In the foam belly of a small drone, a removable cover plate carries a video transmitter into the fuselage. We need a part, held in the foam, that the plate can be screwed to again and again. The foam has an opening of 24 × 48 mm for it, and the plate is the same size and 2 mm thick. Measured from the middle of that opening, the plate's two screws sit 18.5 mm fore and aft on the centreline; they are tapping screws, 1.7 × 8 mm. The transmitter, 16 × 25 × 7 mm and 7 g, is centred on the plate's inner face and has to pass through with it. A landing shock is 10 g. Quantity: 6,000 a year.

The load is tiny: 7 g at 10 g is 0.7 N. What matters is that the threads survive repeated use, which foam cannot offer. Birch plywood holds a small tapping screw, glues well to foam and needs no tool when cut by laser.

The frame fills the 24 × 48 mm opening. Its window of 17 × 26 mm leaves 0.5 mm round the transmitter. That makes the long sides 3.5 mm wide and the ends 11 mm, with each screw in the middle of an end. With 2 mm taken by the plate, 6 mm of screw is left, so a thickness of 5 mm uses nearly all the thread and lets only the point stand through. The 1.3 mm pilot holes are drilled in a jig, because a laser would leave so narrow a hole tapered and charred at this depth.

The part in FreeCAD (millimetres):

```python
"""Belly frame. Let into the opening in the foam belly; the cover plate is screwed to it, and comes out with the transmitter."""

import FreeCAD as App
import Part
from FreeCAD import Vector

BELLY_PLATE = (24, 48)
BELLY_SCREWS = 37
VTX, BELLY_FRAME_T, PILOT_HOLE = (16, 25, 7), 5, 1.3


def centred_box(width, length, height):
    return Part.makeBox(width, length, height, Vector(-width / 2, -length / 2, 0))


def belly_frame_blank():
    plate = centred_box(*BELLY_PLATE, BELLY_FRAME_T)
    opening = centred_box(VTX[0] + 1, VTX[1] + 1, BELLY_FRAME_T)
    return plate.cut(opening)


frame = belly_frame_blank()
for y in (-BELLY_SCREWS / 2, BELLY_SCREWS / 2):
    frame = frame.cut(Part.makeCylinder(PILOT_HOLE / 2, BELLY_FRAME_T, Vector(0, y, 0)))

result = frame
Part.show(result)
```
